Two of these plates, one each side, join the carriage of a lifting mast to a 50 mm square hanger that carries the gripping head. Taking the line of the carriage's pins and the carriage's foot as datum, cross tubes 30 mm in diameter pass through at heights 62 and 225 mm, and the hanger's centre lies 192 mm forward, with M10 bolts at −52, −2, 135 and 185 mm and an M8 steadying screw at 62 mm. A shelf welded to the plates has its top at 38 mm and is open from 122 mm forward. The load is 300 kg of glass 424 mm forward and a 60 kg head 317 mm forward; 300 plates are needed a year.

The load pulls with about 1.4 kN m on the pins, so the plate must be deep in height but can be thin. Laser-cut S355, 8 mm thick, does this without bends or machined steps.

The body stands on the shelf at 38 mm and takes both tubes in 30.2 mm holes for welding. Toward the hanger it drops to −76 mm to reach the lower bolts. This part starts 130 mm forward and clears the shelf's opening by 8 mm.

Three ears reach over the hanger, two with a pair of 11 mm bolt holes each and a small one for the steadying screw.

The weakest place is the 37 mm neck above the lower ear. The head's moment puts about 2 kN on that ear in each plate, 65 mm below the neck's upper end, and the weight adds 0.9 kN at 43 mm forward: 169 N m / 1825 mm³ = 93 MPa, about a quarter of the yield stress. All corners have a 5 mm radius. Both rims are drawn square, and must be broken by 0.3 mm after cutting, by tumbling or by hand, since hands grip here.

CAD program (CadQuery, mm):

```python
"""Adapter side. Drawn from the line of the pins and the foot of the carriage; three ears reach along the hanger."""

import cadquery as cq

COLUMN_Z = 155
COLUMN_PITCH = 57
COLUMN_LIP = 5
TRACK_W = 38
SHOULDER_Y = COLUMN_LIP + TRACK_W
COLUMN_DEPTH = SHOULDER_Y + COLUMN_PITCH - 1
CARRIAGE_TRAVEL = 1025
RAISED = 580
LOWER_GUIDE_Y = COLUMN_DEPTH - COLUMN_LIP - TRACK_W / 2 - COLUMN_PITCH
ADAPTER_PINS_Z = (62, 225)
ADAPTER_PIN_Y = LOWER_GUIDE_Y + COLUMN_PITCH
ADAPTER_TUBE_D = 30
ADAPTER_T = 8
CARRIAGE_Y, CARRIAGE_Z = 4 * COLUMN_PITCH, COLUMN_Z + RAISED + CARRIAGE_TRAVEL
HANGER = 50
HANGER_Y = 495
HANGER_BOLTS_Z, STEADY_Z, SHELF_Z, SHELF_T = (1708, 1758, 1895, 1945), 1822, 1790, 8
CLEAR = {3: 3.4, 4: 4.5, 5: 5.5, 6: 6.6, 8: 9, 10: 11, 12: 13.5}

ADAPTER_REACH = HANGER_Y - CARRIAGE_Y - ADAPTER_PIN_Y

low, high = ADAPTER_PINS_Z
under, spine, root, tip = SHELF_Z + SHELF_T - CARRIAGE_Z, ADAPTER_REACH - 62, ADAPTER_REACH - HANGER / 2, ADAPTER_REACH + 20
a, b, c, d = (z - CARRIAGE_Z for z in HANGER_BOLTS_Z)
steady = STEADY_Z - CARRIAGE_Z

plate = (
    cq.Workplane("XY")
    .polyline([
        (-28, under), (spine, under), (spine, a - 24), (tip, a - 24), (tip, b + 24), (root, b + 24),
        (root, steady - 16), (tip - 4, steady - 16), (tip - 4, steady + 16), (root, steady + 16),
        (root, c - 24), (tip, c - 24), (tip, d + 24), (spine, d + 24), (28, high + 28), (-28, high + 28),
    ])
    .close()
    .extrude(ADAPTER_T)
    .edges("|Z")
    .fillet(5)
)

result = (
    plate.faces(">Z")
    .workplane(origin=(0, 0, 0))
    .pushPoints([(0, low), (0, high)])
    .hole(ADAPTER_TUBE_D + 0.2)
    .pushPoints([(ADAPTER_REACH, z) for z in (a, b, c, d)])
    .hole(CLEAR[10])
    .pushPoints([(ADAPTER_REACH, steady)])
    .hole(8)
)
```
